- Sits under an autosampler's needle seat. It catches leaks and wash liquid, shows them to a probe that can stop the pump, and passes them to a hose.
- Datum in mm: needle axis; x sideways, y outward from the carousel, z above the bench.
- Mounting face: a drive's upright end plate at y 10, with 4.3 holes at x ±11, z 49.
- Liquid falls from a 4 mm hole at x -6.5, y -5.5, z 91, or from the seat's tube fitting, which is on the axis and ends at z 83. The fitting is tightened from below, and its tube bends away there.
- Probe: M5 thread 8 long, then 4 across, 20 long in all.
- Hose barb: M8 thread 8 long, bore 4. The hose runs toward the carousel, to a drain at z 31.
- Liquids: water, methanol, acetonitrile.
- Build rate: 800 a year, one in each.

The cup must lie under two drip points and hold a probe, a barb and two screws. I mill it from a block of polypropylene, which resists the solvents and is thick enough for threads wherever they are needed.

The hollow is 24 x 21 mm and 12 mm deep, so both drip points are well inside it. Its corners have a 7 mm radius, which a stout cutter can follow. The rim is at z 68, 15 mm below the fitting, so that the tube can bend away and a spanner gets in.

The side and front walls are 8 mm thick, the length of the probe's and the barb's threads. The bottom is 13 mm thick: the two M4 screws enter it from the end plate, with 5 mm of material between them and the hollow.

The barb's 4 mm bore is level with the floor at its lowest point, so little liquid stays behind. The probe lies on the floor. Water beads up and would wet it even 1 mm higher, but methanol and acetonitrile spread and leave through the barb before they stand 1 mm deep, so a slow leak of solvent would pass under a raised probe unseen. The barb's tapping drill also leaves a trench in the floor, 1.4 mm deep, where liquid could pass under the probe's tip. The probe therefore lies beside the trench, between the two drip points. Its sides are within 1 mm of them, and a drop is over 2 mm across, so it touches the probe as it lands.

The part in FreeCAD (millimetres):

```python
"""Leak cup. Hangs under the seat block and its fitting.

The origin is on the needle axis, at the cup's underside, 43 mm above the bench.
"""

import FreeCAD as App
import Part
from FreeCAD import Vector

FLOOR = 22
CARRIAGE_HOLES = [(x, z) for x in (-11, 11) for z in (32, 48)]
RADIAL_AT = 79
SEAT_R = 160
RADIAL_R = 170
LIFT_R = 324
SHOE_HOLES = [(x, RADIAL_R + RADIAL_AT + z - LIFT_R) for x, z in CARRIAGE_HOLES]
BLOCK_Y = (-9, RADIAL_R - SEAT_R)
CUP_Z, CUP_H, CUP_FRONT, CUP_FLOOR, CUP, CUP_Y = 43, 25, -21, 13, (24, 21), -2.5
BARB_BORE = 4
PITCH = {3: 0.5, 4: 0.7, 5: 0.8, 6.35: 0.907, 8: 1.25}


def block(xs, ys, zs):
    return Part.makeBox(xs[1] - xs[0], ys[1] - ys[0], zs[1] - zs[0], Vector(xs[0], ys[0], zs[0]))


def bore(d, mouth, end):
    axis = end - mouth
    return Part.makeCylinder(d / 2, axis.Length, mouth, axis)


def tapped(d, mouth, end):
    """A blind thread, drilled three pitches deeper."""
    inward = (end - mouth).normalize()
    return [bore(d, mouth, end), bore(d - PITCH[d], mouth, end + inward * (3 * PITCH[d]))]


# The probe, 4 across, lies on the floor between the drip points, clear of the trench that the barb's drill leaves.
CUP_OUTLET, CUP_PROBE = Vector(0, CUP_FRONT, CUP_FLOOR + BARB_BORE / 2), Vector(-20, -3, CUP_FLOOR + 2)

cup = block((-20, 20), (CUP_FRONT, BLOCK_Y[1]), (0, CUP_H))

pocket = block(
    (-CUP[0] / 2, CUP[0] / 2),
    (CUP_Y - CUP[1] / 2, CUP_Y + CUP[1] / 2),
    (CUP_FLOOR, CUP_H),
)
pocket = pocket.makeFillet(7, [e for e in pocket.Edges if e.BoundBox.ZLength > 1])
cup = cup.cut(pocket)

cuts = [
    bore(8, CUP_OUTLET, CUP_OUTLET + Vector(0, 8, 0)),
    bore(6.8, CUP_OUTLET, CUP_OUTLET + Vector(0, 15, 0)),
    Part.makeCone(3.4, 0.1, 2, CUP_OUTLET + Vector(0, 15, 0), Vector(0, 1, 0)),
    bore(5, CUP_PROBE, CUP_PROBE + Vector(12, 0, 0)),
]
for x, v in SHOE_HOLES[1::2]:
    z = FLOOR - v - CUP_Z
    cuts += tapped(4, Vector(x, BLOCK_Y[1], z), Vector(x, BLOCK_Y[1] - 10, z))
for tool in cuts:
    cup = cup.cut(tool)

result = cup.removeSplitter()
Part.show(result)
```
